Needed: the worm on a tiny toy motor, 400,000 a year (two per toy). Put the origin on the motor's axis, level with the driven wheel's axis; z away from the motor; mm.

The motor's face is at z −4. Its shaft is 0.8 across and ends at z 2.0, with a knurl raised to 0.9 from z −1.8 to 1.6. The driven wheel is PA6, with 27 straight teeth, module 0.3, 20° pressure angle, 2.2 wide. Its axis crosses at right angles, 5.85 away. One turn of the motor must move it by one tooth.

It spins at up to 9,600 rpm in grease. When the drive's clutch slips, the wheel pushes the worm along its shaft with up to 1.5 N, in either direction. The wheel must not be able to turn the motor. Free room: 5 across, from the motor's face to z 3.2.

One tooth per turn means a single start. The centre distance leaves a pitch diameter of 2 × 5.85 − 8.1 = 3.6 mm, so the lead angle is 4.8 degrees. That is shallow enough for friction to stop the wheel from driving back.

Acetal against the PA6 wheel slides well in grease. The small lead angle also lets a mould that parts along the worm's axis form the thread, with no unscrewing core.

It is 5.4 mm long and 4.2 across the crests, which clears the room by 0.4 mm all round. The bore is 0.78 mm and presses on the knurl, with nearly 1 mm of wall over it at the thread's root. It is blind and bottoms on the shaft's end at z 2.0, so assembly needs no gauge. Thrust toward the motor goes into the shaft's end; the other way the knurl holds it. Both ends are chamfered.

CAD program (build123d, mm):

```python
"""Worm."""

from functools import cache
from math import pi, radians, tan
from build123d import *

FINE_DRAFT = 0.5  # ribs, bosses and bores
MODULE, PRESSURE, BACKLASH = 0.3, 20, 0.07
WORM_PITCH_D, WORM_L, WORM_PRESS, LEAD = 3.6, 5.4, 0.02, pi * MODULE
MOTOR_TO_WORM = 4
SHAFT_D = 0.8
SHAFT_L = 6
LOW = (Align.CENTER, Align.CENTER, Align.MIN)


def boss(at, d, zs, draft=FINE_DRAFT):
    """A round boss, or the core pin of a hole, d across at zs[0]."""
    height = abs(zs[1] - zs[0])
    with BuildPart() as feature:
        with Locations(Plane((*at, zs[0]), x_dir=(1, 0, 0), z_dir=(0, 0, zs[1] - zs[0]))):
            if draft:
                Cone(d / 2, d / 2 - height * tan(radians(draft)), height, align=LOW)
            else:
                Cylinder(d / 2, height, align=LOW)
    return feature.part


def hole(at, d, zs):
    return boss(at, d, zs, 0)


@cache
def make_worm():
    """Single start, right hand; origin in its middle, where the crest lies on -X. Its blind bore stops on the shaft's end."""
    pitch_r, slope = WORM_PITCH_D / 2, tan(radians(PRESSURE))
    root_r, tip_r, space = pitch_r - 1.25 * MODULE, pitch_r + MODULE, LEAD / 4 + BACKLASH / 2
    with BuildPart() as groove:
        with BuildSketch(Plane.XZ):
            Polygon(*((r, side * (space + (r - pitch_r) * slope)) for side, r in ((-1, root_r), (-1, tip_r + 0.05), (1, tip_r + 0.05), (1, root_r))), align=None)
        with BuildLine():
            Helix(LEAD, LEAD, pitch_r)
        sweep(is_frenet=True)
    with BuildPart() as worm:
        Cylinder(tip_r, WORM_L, rotation=(0, 0, 37))
        chamfer(worm.edges().filter_by(GeomType.CIRCLE), 0.6)
        for turn in range(-3, 3):
            add(Pos(Z=turn * LEAD) * groove.part, mode=Mode.SUBTRACT)
        add([hole((0, 0), SHAFT_D - WORM_PRESS, (-WORM_L / 2, SHAFT_L - MOTOR_TO_WORM)), boss((0, 0), SHAFT_D + 0.4, (-WORM_L / 2, 0.22 - WORM_L / 2), 45)], mode=Mode.SUBTRACT)
    return worm.part


result = make_worm()
```
